Hedge shears cut with two steel levers that cross on a bolt. This is the lower lever, from point to handle joint. Datum: pivot axis on the plane between the levers; x toward the point, y toward the blade's back, z away from the mate.

- Turns on a 7.9 mm journal; the bolt's 16 mm head seats at z = 5.5.
- Shut, the mate's edge runs from (20, 14) to (226, 1), bowed 0.8 mm through the plane at its point. Edges touch only where they cross; tips pass by 1 to 3 mm.
- The mate's stop face: y = 0, x = -45 to -54.5, centred near z = 0.
- Handle nose: (-59.5, -23, -1), its axis running back 5° toward -y and 5° toward -z. Slot 4 mm wide, 98 mm deep; 22 mm ring bore, 1.5 to 14 mm back; 4.5 mm rivets 32 and 69 mm back.
- No bend from 200 N, 392 mm behind the nose.
- Outdoor use; 8,000 a year.

A hard edge and a tough tail are wanted in one piece, so I forge it from O1 tool steel and harden only blade and pivot, to 59 HRC. At 8,000 a year, a die pays for the crank and taper.

The inner face is hollowed 0.2 mm and bowed 0.8 mm toward the mate, so the edges meet only where they cross. The bevel is ground at 27° and is about 10 mm wide, which is easy to follow with a stone.

The pivot hole is reamed to 8 mm, for 0.1 mm of play. Around it, a ground pad 18 mm across stands 0.5 mm above the forged face and seats the bolt's head.

Behind the pivot, the shank steps toward the middle plane, so that the stop lug meets its mate squarely. The tang is 4.1 mm thick, tight in the slot, and milled to 21.7 mm wide so that its corners bite into the ring. There it carries 77 Nm at 240 MPa, below the soft steel's 400 or so.

CAD program (CadQuery, mm):

```python
"""Lower blade."""

import cadquery as cq
from math import atan2, cos, degrees, hypot, radians, sin, tan

BLADE_W = 29
BLADE_T = 5
TIP_T = 3.5
TIP_X = 228
TAPER_X = 90  # the blade thins from here to the point
DRAFT = 5
CORNER_R = 1
FORGE_STOCK = 1  # on the inner face
GRIND_STOCK = 0.25
GROUND_X = -39  # the ground inner face ends here, in a round relief
RELIEF_R, RELIEF_DEPTH = 5, 0.1
BOW, BOW_X = 0.8, 20  # from BOW_X on the blade curves toward its mate, by BOW at the point
HOLLOW, HOLLOW_R = 0.2, 500  # the inner face is hollow from edge to spine
HOLLOW_X = -12  # the hollow runs out here; behind it the flat heels ride on each other
INNER_CRANK_X = (-42, -46)  # the shank steps to the middle plane, so that the lugs meet
OUTER_CRANK_X = (-32, -50)
CRANK_REACH = 13  # blade and tang lie within this of z = 0
BEVEL_X = 18.5
BEVEL_ANGLE = 27
EDGE_Y = -14
EDGE_STRAIGHT_X = 85
EDGE_R = 700
EDGE_SWEEP = 12
PIVOT_D = 8
PAD_D, PAD_H = 19, 0.5  # ground seat of the bolt's head on the lower blade
NECK = (-12.5, -BLADE_W / 2, 6)
EDGE_KNEE = (153, -BLADE_W / 2, EDGE_R)
POINT = (TIP_X + 1.5, -2.4, 1.5)
POINT_BACK = (TIP_X - 6, 2.4, 16)
SPINE = (140, BLADE_W / 2, 750)
HEEL = (-30, BLADE_W / 2, 7)
LUG_X = (-45, -54.5)
LUG_R = 1.5
RECESS_Y = -7.5
RECESS = [(-34, RECESS_Y, 5.5), (LUG_X[0], RECESS_Y, 5)]
LUG_ROOT = (-55, -8, 6)
NOSE = (-59.5, -23, 1)
SPLAY = 5  # outward
RISE = 5  # toward the nut
TANG_L = 96
TANG_T = 4.1  # a drive fit in the slot
TANG_LEAD_L, TANG_LEAD_T = 8, 3  # its end is thinned to enter the slot
TANG_ROOT_W = 23  # as forged
TANG_SEAT_W = 21.7  # as milled: its corners bite into the ferrule's bore
TANG_SEAT_AT, TANG_SEAT_R = (1, 40), 4
TANG_END_W, TANG_END_R = 13, 4
FLARE_AT, FLARE_R = 0.5, 2  # the shank flares here, just ahead of the ferrule
ELBOW_AT, ELBOW_W, ELBOW_R = -30, 22, 32
SEAT_L = 14
RIVETS_AT = (32, 69)
RIVET_D = 4.5  # a drive fit in the oak
TANG_HOLE = RIVET_D + 0.1
UPPER, LOWER = 1, -1


def outline(corners):
    """A closed wire through corners (x, y, radius)."""
    points = [cq.Vector(x, y, 0) for x, y, _ in corners]
    face = cq.Face.makeFromWires(cq.Wire.makePolygon(points, close=True))
    for point, (_, _, radius) in zip(points, corners):
        if radius:
            corner = min(face.Vertices(), key=lambda v: (v.Center() - point).Length)
            face = face.fillet2D(radius, [corner])
    return face.outerWire()


def tang_place(side):
    """The handle's nose on a blade. Both tangs rise toward the nut, so the lower blade is cranked the other way."""
    return (
        cq.Location((NOSE[0], NOSE[1], side * NOSE[2]))
        * cq.Location((0, 0, 0), (0, 1, 0), side * RISE)
        * cq.Location((0, 0, 0), (0, 0, 1), SPLAY)
    )


def tang_corner(back, across, radius):
    """A corner of the outline, so far behind the nose and inward of the tang's axis."""
    x, y, _ = (tang_place(UPPER) * cq.Location((-back, across, 0))).toTuple()[0]
    return x, y, radius


def blade_faces(side):
    """The forging's inner and outer face from the side, as corners (x, z, radius) from past the tang to past the point."""
    def on_tang(x, off, radius):
        return x, side * (NOSE[2] + (NOSE[0] - x) * tan(radians(RISE))) + off / cos(radians(RISE)), radius

    def tang(way, crank_x, radius):
        return [on_tang(rear, way * TANG_LEAD_T / 2, 0), on_tang(rear + TANG_LEAD_L, way * TANG_T / 2, 20), on_tang(crank_x, way * TANG_T / 2, radius)]

    rear, front = NOSE[0] - TANG_L - 2, TIP_X + 20
    inner = [*tang(-1, INNER_CRANK_X[1], 8), (INNER_CRANK_X[0], -FORGE_STOCK, 8), (TAPER_X, -FORGE_STOCK, 2000), (front, -FORGE_STOCK - BOW, 0)]
    outer = [*tang(1, OUTER_CRANK_X[1], 40), (OUTER_CRANK_X[0], BLADE_T, 80), (TAPER_X, BLADE_T, 2000), (front, TIP_T - BOW, 0)]
    return inner, outer


def blade_forging(side):
    """Blade, heel, stop lug, shank and tang in one, with stock on inner face, edge, lug, pad and the tang's edges."""
    root, end = TANG_ROOT_W / 2, TANG_END_W / 2
    tang = [(FLARE_AT, root, FLARE_R), (SEAT_L, root, 20), (TANG_L, end, TANG_END_R),
            (TANG_L, -end, TANG_END_R), (SEAT_L, -root, 20), (ELBOW_AT, -ELBOW_W / 2, ELBOW_R)]
    plan = outline([NECK, EDGE_KNEE, POINT, POINT_BACK, SPINE, HEEL, *RECESS, *[(x, GRIND_STOCK, LUG_R) for x in LUG_X], LUG_ROOT,
                    *[tang_corner(*corner) for corner in tang]])
    inner, outer = blade_faces(side)
    flank = (
        cq.Workplane("XZ", origin=(0, 2 * BLADE_W, 0))
        .placeSketch(cq.Sketch().face(outline(inner + outer[::-1])))
        .extrude(4 * BLADE_W)
    )
    foot = plan.offset2D(CRANK_REACH * tan(radians(DRAFT)))[0]
    forging = (
        cq.Workplane("XY", origin=(0, 0, -CRANK_REACH))
        .placeSketch(cq.Sketch().face(foot))
        .extrude(2 * CRANK_REACH, taper=DRAFT)
        .intersect(flank)
    )
    outer_edges = [e for f in forging.faces().vals() if f.normalAt().z > 0.5 for e in f.Edges()]
    rim = [e for e in outer_edges if sum(e.isSame(other) for other in outer_edges) == 1]
    forging = forging.newObject(rim).fillet(CORNER_R)
    if side == LOWER:
        pad = (
            cq.Workplane("XY", origin=(0, 0, BLADE_T))
            .circle(PAD_D / 2)
            .extrude(PAD_H + GRIND_STOCK, taper=45)
        )
        forging = forging.union(pad)
    return forging


def hollow_line():
    """The bottom of the hollow from the side: it sinks into the flat, and then follows the bow."""
    run, drop = TIP_X - BOW_X, HOLLOW + BOW
    bow_r = (run**2 + drop**2) / (2 * drop)
    half = atan2(drop, run)
    return (
        cq.Workplane("XZ")
        .moveTo(HOLLOW_X, 0)
        .lineTo(BOW_X, HOLLOW)
        .threePointArc((BOW_X + bow_r * sin(half), HOLLOW - bow_r * (1 - cos(half))), (TIP_X, -BOW))
    )


def hollow_cut():
    """What the wheel takes off the inner face: the edges then touch only where they cross."""
    low = -FORGE_STOCK - 2 * BOW
    return (
        hollow_line()
        .lineTo(TIP_X, low)
        .lineTo(HOLLOW_X, low)
        .close()
        .revolve(6, (0, -HOLLOW_R, 0), (1, -HOLLOW_R, 0))
        .rotate((0, 0, -HOLLOW_R), (1, 0, -HOLLOW_R), -3)
    )


def bevel_cut():
    """What the wheel takes off to make the edge: straight at first, then curving to the point."""
    slope = tan(radians(BEVEL_ANGLE))
    wheel = [(EDGE_Y - 4, -4 * slope), (EDGE_Y + 12, 12 * slope), (EDGE_Y - 4, 12 * slope)]
    plane = cq.Workplane("YZ", origin=(EDGE_STRAIGHT_X, 0, 0))
    curved = plane.polyline(wheel).close().revolve(EDGE_SWEEP, (EDGE_Y + EDGE_R, 0, 0), (EDGE_Y + EDGE_R, 1, 0))
    straight = (
        cq.Workplane("YZ", origin=(EDGE_STRAIGHT_X, 0, 0))
        .polyline(wheel)
        .close()
        .extrude(BEVEL_X - EDGE_STRAIGHT_X)
    )
    return curved.union(straight)


def tang_flats(side):
    """Where the cutter runs along the tang's two edges: its first and last place on each."""
    return [[(tang_place(side) * cq.Location((-back, way * (TANG_SEAT_W / 2 + TANG_SEAT_R), 0))).toTuple()[0] for back in TANG_SEAT_AT] for way in (1, -1)]


def ground_blade(side):
    """The forging with bevel, inner face and stop face ground, and the tang sized and drilled."""
    inner_face = cq.Workplane("XY", origin=(GROUND_X, 0, -2 * FORGE_STOCK)).box(
        BOW_X - GROUND_X, 3 * BLADE_W, 2 * FORGE_STOCK, centered=(False, True, False)
    )
    relief = (
        cq.Workplane("XZ", origin=(GROUND_X, 1.5 * BLADE_W, RELIEF_DEPTH - RELIEF_R))
        .circle(RELIEF_R)
        .extrude(3 * BLADE_W)
    )
    stop_face = cq.Workplane("XY", origin=(sum(LUG_X) / 2, 0, 0)).box(
        LUG_X[0] - LUG_X[1] + 2, 2, 2 * BLADE_T, centered=(True, False, True)
    )
    part = (
        blade_forging(side)
        .cut(inner_face)
        .cut(relief)
        .cut(hollow_cut())
        .cut(bevel_cut())
        .cut(stop_face)
    )
    for first, last in tang_flats(side):
        dx, dy = last[0] - first[0], last[1] - first[1]
        flat = (
            cq.Workplane("XY", origin=((first[0] + last[0]) / 2, (first[1] + last[1]) / 2, -CRANK_REACH))
            .slot2D(hypot(dx, dy) + 2 * TANG_SEAT_R, 2 * TANG_SEAT_R, degrees(atan2(dy, dx)))
            .extrude(2 * CRANK_REACH)
        )
        part = part.cut(flat)
    for at in RIVETS_AT:
        place = tang_place(side) * cq.Location((-at, 0, -BLADE_T))
        part = part.cut(cq.Workplane(cq.Plane(place)).circle(TANG_HOLE / 2).extrude(2 * BLADE_T))
    return part


blade = ground_blade(LOWER)
pad_face = cq.Workplane("XY", origin=(0, 0, BLADE_T + PAD_H)).circle(PAD_D / 2).extrude(1)
pivot = cq.Workplane("XY", origin=(0, 0, -BLADE_T)).circle(PIVOT_D / 2).extrude(3 * BLADE_T)

result = blade.cut(pad_face).cut(pivot)
```
